Users open this tool drawer about 20 times a day for ten years, by hand, from wherever they happen to stand. Design its front. The datum is the middle of its lower edge, on the cabinet's face.

- The opening is 451 mm wide, and the next drawer begins 76 mm higher. Nothing may stand out of the cabinet's face.
- The drawer's box is 1 mm sheet, 426.8 mm wide, and reaches from 1 to 66 mm up. It offers two tabs, 8 to 34 mm up, 1 mm behind the face, for joining. Its sides can be cut to suit.
- The front may take at most 50 mm of the box's depth.
- A person may lean on it with 100 N, or pull with 200 N when the drawer is locked.
- Bare fingers must not meet a cut edge.
- 14,000 a year.

With no handle allowed in front of the face and a grip wanted everywhere, the front itself becomes the handle. It is one folded section, 448 x 71 mm, which leaves 1.5 mm at each side and 5 mm to the next drawer.

From the bottom, a 20 mm flange goes under the box's floor for spot welds. The face rises 38 mm, flat where the box's tabs meet it. Then the sheet slopes inward at 30 degrees, rises at 20 mm depth, and comes forward as a ledge that turns down in a 13 mm lip. Between lip and slope 16 mm remain for the fingers, and only 20 mm of the box's depth is lost.

The box's sides are cut to follow the slope and butt on the riser, where a stitch weld on each takes the pull on the lip. The tabs end at 34 mm, and alone would leave the 1 mm face above them to bend.

The lip's edge is hemmed back by 8 mm, so fingers pull on a round edge. But the hem's own edge faces up behind the lip, 4 mm below the ledge, where fingertips can still meet it. Left as slit, it would miss the brief, so the strip is bought with both long edges fully rounded, to a radius of 0.5 mm. That also takes the sharpness off the flange's edge under the drawer.

The constant section suits roll forming in 1 mm steel at 14,000 a year; powder coating follows the welding. Its cut ends can be touched on an open drawer and need deburring.

The part in CadQuery (millimetres):

```python
"""Drawer front. Bottom flange, face, slope, riser, ledge and hemmed lip."""

from math import radians, tan
import cadquery as cq

THIN = 1.0
LAP = 20
CAB_W = 525
STILE = 37
OPEN_W = CAB_W - 2 * STILE
FRONT_W, FRONT_H, FACE_H, LIP_H = OPEN_W - 3, 71, 38, 13
PULL_D, PULL_SLOPE, HEM = 20, 30, 8  # they leave 16 mm for the fingers
PULL_RISE = (PULL_D - THIN) * tan(radians(PULL_SLOPE))


def folded(t, *middle_line):
    """Section of a sheet that is bent at each corner of its middle line."""
    points = [cq.Vector(*point, 0) for point in middle_line]
    side = cq.Vector(0, 0, t / 2)
    section = cq.Workplane("YZ").moveTo(points[0].x, points[0].y)
    # out along one side of the sheet, back along the other
    for path in (points, points[::-1]):
        ways = [(b - a).normalized() for a, b in zip(path, path[1:])]
        start = path[0] + side.cross(ways[0])
        section = section.lineTo(start.x, start.y)
        for corner, a, b in zip(path[1:], ways, ways[1:]):
            setback = 1.5 * t * a.cross(b).Length / (1 + a.dot(b))
            flat = corner - a * setback + side.cross(a)
            bend = corner + b * setback + side.cross(b)
            section = section.lineTo(flat.x, flat.y).tangentArcPoint((bend.x, bend.y), relative=False)
        end = path[-1] + side.cross(ways[-1])
        section = section.lineTo(end.x, end.y)
    return section.close()


t = THIN
riser, ledge, hem = PULL_D - t / 2, FRONT_H - t / 2, FRONT_H - LIP_H + 1.5 * t
sheet = folded(t, (LAP - t / 2, t / 2), (t / 2, t / 2), (t / 2, FACE_H), (riser, FACE_H + PULL_RISE),
               (riser, ledge), (t / 2, ledge), (t / 2, hem)).extrude(FRONT_W / 2, both=True)

# The strip comes with both long edges rounded: fingertips can meet the hem's
flange_edge = (
    cq.Workplane("YZ")
    .moveTo(LAP - t / 2, 0)
    .threePointArc((LAP, t / 2), (LAP - t / 2, t))
    .close()
    .extrude(FRONT_W / 2, both=True)
)

hemmed_edge = (
    cq.Workplane("YZ")
    .moveTo(0, hem)
    .threePointArc((1.5 * t, hem - 1.5 * t), (3 * t, hem))
    .lineTo(3 * t, hem + HEM - 2 * t)
    .threePointArc((2.5 * t, hem + HEM - 1.5 * t), (2 * t, hem + HEM - 2 * t))
    .lineTo(2 * t, hem)
    .threePointArc((1.5 * t, hem - t / 2), (t, hem))
    .close()
    .extrude(FRONT_W / 2, both=True)
)

result = sheet.union(flange_edge).union(hemmed_edge)
```
